Design the low wall that closes a driverless truck's chassis between floor plate and skirt, one half per side. x runs rearwards from the body's front face, y from the centreline.

- Height: floor plate top at 90 above the floor, skirt's lower edge at 152.
- The frame's side plate stands above it at y 408 to 418; the wall ends with it at x 550.
- In front, the halves meet on the centreline, under a skirt whose outer face is at x 4.
- A safety scanner hangs at x 120, y 422 in a guard of radius 62. It needs at least 230° of free view, including across the front and back along the flank.
- Inside, a castor sweeps radius 87 about x 320, y 305, and the steered drive radius 147 about x 240, y 0.
- Pallets and shoes knock against it.
- 400 a year.

The scanner's view sets the plan. The flank's outer face lies at y 413, 9 mm inside the scanner's centre, so the scanner looks back along it. At x 195 the wall turns in to y 300, 13 mm behind the guard. It then runs diagonally to a flat nose at x 6 that begins 80 from the centreline. Only the sector between flank and nose is hidden, which leaves about 253°.

A 5 mm S235 strip, 62 high, makes this with three bends, one of 90° and two of about 41°, all with a 6 mm inside radius. Laser and press brake need no special tool. The strip has no holes and is symmetrical about its mid-height, so the same piece turned over serves the other side. The flank's inner face is at y 408, 16 mm clear of the castor. The wall is welded in and powder coated with the chassis.

CAD program (build123d, mm):

```python
"""Plinth. One half of the wall under the skirt; it steps in round the scanner. z = 0 is its mid-height, 121 above the floor."""

from math import acos, sin, tan
from build123d import *

HALF = 422  # half the width over the cover
SKIN_T = 2
SKIN_GAP = 2  # cover and hood stand this far off the welded and coated chassis
SKIN_Y = HALF - SKIN_T
FRAME_X, FRAME_Y = SKIN_T + SKIN_GAP, SKIN_Y - SKIN_GAP
BACK_X = 550
BASE_Z, BASE_T = 80, 10
BASE_TOP = BASE_Z + BASE_T
SKIRT_Z = 152
SKIRT_T = 5
PLINTH_Y, RECESS_X, RECESS_Y, NOSE_X, NOSE_Y = FRAME_Y - SKIRT_T, 195, 300, FRAME_X + 2, 80


def outline(points):
    """A face through corners (u, v) or (u, v, radius)."""
    spots, ends = [Vector(*p[:2]) for p in points], []
    for k, p in enumerate(points):
        here, radius = spots[k], p[2] if len(p) > 2 else 0
        back, on = (spots[k - 1] - here).normalized(), (spots[(k + 1) % len(spots)] - here).normalized()
        half = acos(max(-1, min(1, back.dot(on)))) / 2
        reach = radius / tan(half) if radius else 0
        crown = here + (back + on).normalized() * (radius / sin(half) - radius) if radius else None
        ends.append((here + back * reach, crown, here + on * reach))
    edges = []
    for (start, crown, end), following in zip(ends, ends[1:] + ends[:1]):
        if crown is not None:
            edges.append(Edge.make_three_point_arc(start, crown, end))
        if (following[0] - end).length > 1e-6:
            edges.append(Edge.make_line(end, following[0]))
    face = Face(Wire(edges))
    return face if face.normal_at().Z > 0 else -face


def bent(points, t, r):
    """Section of a sheet t thick with inside radius r: one face runs through the points, the metal lies to their left."""
    spots = [Vector(*p) for p in points]
    ways = [(b - a).normalized() for a, b in zip(spots, spots[1:])]
    lefts = [Vector(-w.Y, w.X) for w in ways]
    near, far = [tuple(points[0])], [tuple(spots[0] + lefts[0] * t)[:2]]
    for spot, a, b in zip(spots[1:], lefts, lefts[1:]):
        to_left, across = a.cross(b).Z > 0, spot + (a + b) * (t / (1 + a.dot(b)))
        near.append((spot.X, spot.Y, r + t if to_left else r))
        far.append((across.X, across.Y, r if to_left else r + t))
    return outline(near + [tuple(points[-1]), tuple(spots[-1] + lefts[-1] * t)[:2]] + far[::-1])


with BuildPart() as plinth:
    path = [(BACK_X, PLINTH_Y), (RECESS_X, PLINTH_Y), (RECESS_X, RECESS_Y), (NOSE_X, NOSE_Y), (NOSE_X, 0)]
    extrude(bent(path, SKIRT_T, 6), amount=(SKIRT_Z - BASE_TOP) / 2, both=True)

result = plinth.part
```
